This plate joins everything on a laser cutter's moving head. Datum: lens axis (x right, y rear); z 0 is the top of the guide carriage it sits on. Sizes in mm.

- Carriage: M3, 20 x 20 about (10, 46).
- Lens barrel, 22 diameter, through the plate at (0, 0); head block above and barrel guide below, M3 on 21 square.
- Belt clamp below: M3 at x 23 and 43, y 18.5.
- Camera above, looking down at (60, -4): M3, 22 apart in x. Its cover's posts: M3 inside, 4.2 outside, pressed into the plate at x 26 and 82, y -13 and 7.
- Cable chain end: M3 at x 5, y 70 and 78. Air hose, 6, down at (36, -4) through a grommet for a 12 hole.
- Laser beam: from the left into the head block, along y 0, z 30. A guard in front of the block reaches 12 above it.
- Left stop: an edge at z 3 to 6, y up to 15, to be met at x -24. Home sensor there: face at x -25, z 6 to 14, y 0 to 8, sees metal within 3.
- Right stop: reaches z 4, y 27 and beyond, to be met at x 92.
- Drive force 47 N; 1,200 a year.

All this mass is accelerated with the head, so the plate is aluminium: 2.28 mm 5052 sheet, about 71 g, where steel would be three times that. It is laser cut, folded, tumbled and black anodised.

The flat plate ends at z 2.3 and would slide under the left stop. I fold its left edge up to z 12, with the outer face at x -24. That lip meets the stop squarely and gives the home sensor a metal face 1 mm away. On the right, the plain edge at x 92 is at the right height for its stop.

Behind the camera the outline tapers to a narrow tail that carries the chain's end, which saves weight. The tail's rear edge is also folded up 12 mm. A taller upstand, 42 mm, rises in front of the head block. The barrel has a 23 mm hole, since the guide below locates it and the plate must not touch it.

The model, in OpenSCAD:

```openscad
// Head tray. x and y run from the lens axis; z is measured up from the bench, so the guide carriage's top is at z 145.

$fn = 96;

T_TRAY = 2.28;
CARRIAGE_H = 13;
CARRIAGE_HOLES = 20;
CLAMP_OFF = 8;
BEAM_W = 28.575;
BEAM_TOP = 132;
TRAY_Z = BEAM_TOP + CARRIAGE_H;
IDLER_L = 10.4;
X_BELT_Y = -(BEAM_W + IDLER_L) / 2;
SPACER_HOLES = 20;
RAY_Z = 175;
RAY_Y = -46;
HEAD_HOLES = 21;
HEAD_Z = TRAY_Z + T_TRAY;
TRAY_X = [-24, 92];
TRAY_Y = [-22, 92];
TRAY_LIP = 12;
CARRIAGE_X = 10;
CLAMP_X = 33;
CAMERA_AT = [60, -4];
HOSE_AT = [36, -4];
HOSE_HOLE = 12;
COVER_POSTS = [for (x = [26, 82], y = [-13, 7]) [x, y]];
BARREL_D = 22;
CHAIN_START = [200, 28, 123.5];
CHAIN_PIN = 22;
CHAIN_FOOT = 17;

function grid(at, dx, dy = 0) = [
    for (i = dx ? [-1, 1] : [0], j = dy ? [-1, 1] : [0])
        [at[0] + i * dx / 2, at[1] + j * dy / 2]
];

X_CARRIAGE_HOLES = grid([CARRIAGE_X, -RAY_Y], CARRIAGE_HOLES, CARRIAGE_HOLES);
X_CLAMP_HOLES = grid([CLAMP_X, X_BELT_Y - CLAMP_OFF - RAY_Y], SPACER_HOLES);
CAMERA_HOLES = grid(CAMERA_AT, 22);
CHAIN_FOOT_HOLES = grid([-CHAIN_FOOT, 0], 0, 8);

left = TRAY_X[0];
right = TRAY_X[1];
front = TRAY_Y[0];
rear = TRAY_Y[1];
bend = 2 * T_TRAY;
guard = -19.5;

lip_start = guard + bend + 1;
lip_end = rear - bend - 1;
x_start = left + bend + 1;

// A bent-up lip with its outer face at `edge`; `inward` (1 or -1) points to the tray. The inner radius is one thickness.
module fold(edge, inward, top, length) {
    foot = edge + inward * 6;
    inner = edge + inward * T_TRAY;
    steps = $fn / 4;

    function arc_point(r, a) = [
        edge + inward * (bend - r * sin(a)),
        TRAY_Z + (bend - r * cos(a))
    ];

    linear_extrude(length)
        polygon(concat(
            [[foot, TRAY_Z]],
            [for (i = [0 : steps]) arc_point(bend, 90 * i / steps)],
            [[edge, top], [inner, top]],
            [for (i = [0 : steps]) arc_point(T_TRAY, 90 - 90 * i / steps)],
            [[foot, HEAD_Z]]
        ));
}

module holes(points, d) {
    for (p = points)
        translate(p)
            circle(d = d);
}

module plate() {
    translate([0, 0, TRAY_Z])
        linear_extrude(T_TRAY)
            difference() {
                polygon([
                    [left + bend, guard + bend], [15, guard + bend], [15, front],
                    [right, front], [right, 34], [36, 62], [20, 62],
                    [20, rear - bend], [left + bend, rear - bend]
                ]);
                holes([[0, 0]], BARREL_D + 1);
                holes(concat(grid([0, 0], HEAD_HOLES, HEAD_HOLES), X_CARRIAGE_HOLES, X_CLAMP_HOLES, CAMERA_HOLES), 3.4);
                holes(COVER_POSTS, 4.2);
                translate([CHAIN_PIN, CHAIN_START[1] - RAY_Y])
                    holes(CHAIN_FOOT_HOLES, 3.4);
                holes([CAMERA_AT], 10);
                holes([HOSE_AT], HOSE_HOLE);
            }
}

module side_lip() {
    translate([0, lip_end, 0])
        rotate([90, 0, 0])
            fold(left, 1, TRAY_Z + TRAY_LIP, lip_end - lip_start);
}

module rear_lip() {
    translate([x_start, 0, 0])
        rotate([90, 0, 90])
            fold(rear, -1, TRAY_Z + TRAY_LIP, 20 - x_start);
}

module front_guard() {
    translate([x_start, 0, 0])
        rotate([90, 0, 90])
            fold(guard, 1, RAY_Z + 12, 12 - x_start);
}

module tray() {
    union() {
        plate();
        side_lip();
        rear_lip();
        front_guard();
    }
}

tray();
```
